Turning at 1,300 to 1,900 rpm, this shaft moves a vibrating pad under a patient's loins up and down by 5 mm. Measured from the pad's middle, it runs in two ball bearings of 15 × 35 × 11 mm that begin at ±60 mm; the pad's two arms ride on bearings of 25 × 47 × 12 mm that begin at ±42 mm, a counterweight with a 30 mm bore sits in the middle and must stay opposite the throw, and a coupling with a 15 mm bore begins at 78 mm on one side. The motor gives 0.75 N·m, 2 N·m at peak, and a 1,350 N patient may sit on the pad; 120 a year.

A 5 mm stroke means a throw of 2.5 mm, small enough to turn cam and journals from one bar of C45. The 30 mm cam with its 25 mm seats is turned first. Then the journals are turned, one end after the other, in soft jaws bored 2.5 mm off centre. The jaws give both the same offset, but not the same direction: on a round cam the journals could come out up to 5 mm out of line. So the cam's M6 hole is drilled and tapped before them, and a pin screwed into it lies both times in a close slot in the jaws, on the line of the offset.

Assembly sets the shoulders between the seats. The 25 mm bearings must pass over them, although they lie off the cam's axis. At 19 mm diameter a shoulder reaches 9.5 + 2.5 = 12 mm from that axis, inside the ring's 12.5 mm, and still stops the 15 mm bearing.

Strength is not critical: 675 N at each arm bends the 19 mm section to about 11 MPa. A radial M6 thread on the thrown side of the cam fixes the counterweight's angle. The shaft is 165 mm long, and its drive end enters the coupling by 15 mm.

CAD program (FreeCAD, mm):

```python
"""Lumbar shaft."""

import FreeCAD as App
import Part
from FreeCAD import Vector

LUMBAR_THROW = 2.5
COUPLING_Y = -113
COUPLING_L = 35
BLOCK_Y = 60
ARM_Y = 42
THREAD_PITCH = {3: 0.5, 4: 0.7, 5: 0.8, 6: 1, 8: 1.25, 10: 1.5, 16: 2}
Z = Vector(0, 0, 1)


def core_of(m, depth):
    """The drill under a blind tapped hole, and how deep its full diameter goes."""
    pitch = THREAD_PITCH[m]
    return round(m - pitch + 0.01, 1), depth + 3 * pitch


def tapped(m, start, way, depth):
    """The solids to cut for a blind tapped hole, with its drill point."""
    core, core_depth = core_of(m, depth)
    return [
        Part.makeCylinder(m / 2, depth, start, way),
        Part.makeCylinder(core / 2, core_depth, start, way),
        Part.makeCone(core / 2, 0, 0.3 * core, start + way * core_depth, way),
    ]


def both_ways(half):
    """The corner points of an outline that is symmetric about its x axis."""
    return [*half, *((r, -z) for r, z in reversed(half))]


def turned(profile, x=0):
    """A half section (r, z) in the XZ plane, revolved about the upright axis at x."""
    points = [Vector(x + r, 0, z) for r, z in profile]
    face = Part.Face(Part.makePolygon(points + [points[0]]))
    return face.revolve(Vector(x, 0, 0), Z, 360)


SHAFT_BEARING_BORE, SHAFT_BEARING_WIDTH = 15, 11  # 6202
ARM_BEARING_BORE, ARM_BEARING_WIDTH = 25, 12  # 6005
JOURNAL_K5 = 0.006
CAM_D, SHOULDER_D, SHAFT_PLAY = 30, 19, 0.15
CAM_END = ARM_Y + ARM_BEARING_WIDTH + 1
SHAFT_ENDS = (COUPLING_Y + COUPLING_L / 2 + 2.5, BLOCK_Y + SHAFT_BEARING_WIDTH + 1)
LUMBAR_SHAFT = tapped(6, Vector(LUMBAR_THROW + CAM_D / 2, 0, 0), Vector(-1, 0, 0), 12)


def cam_profile():
    seat = (ARM_BEARING_BORE + JOURNAL_K5) / 2
    return both_ways([
        (seat - 0.3, -CAM_END),
        (seat, 0.8 - CAM_END),
        (seat, SHAFT_PLAY - ARM_Y),
        (CAM_D / 2 - 0.02, SHAFT_PLAY - ARM_Y),
    ])


def journal_profile(end):
    """One end of the shaft, from its tip to the cam."""
    side, journal = (1 if end > 0 else -1), (SHAFT_BEARING_BORE + JOURNAL_K5) / 2
    return [
        (journal - 0.5, end),
        (journal, end - side * 0.5),
        (journal, side * (BLOCK_Y - SHAFT_PLAY)),
        (SHOULDER_D / 2, side * (BLOCK_Y - SHAFT_PLAY)),
        (SHOULDER_D / 2, side * CAM_END),
    ]


near, far = SHAFT_ENDS
shaft = turned([(0, near), *journal_profile(near), *journal_profile(far)[::-1], (0, far)])
cam = turned([(0, -CAM_END), *cam_profile(), (0, CAM_END)], LUMBAR_THROW)
shaft = shaft.fuse(cam).removeSplitter()
for tool in LUMBAR_SHAFT:
    shaft = shaft.cut(tool)

result = shaft.removeSplitter()
Part.show(result)
```
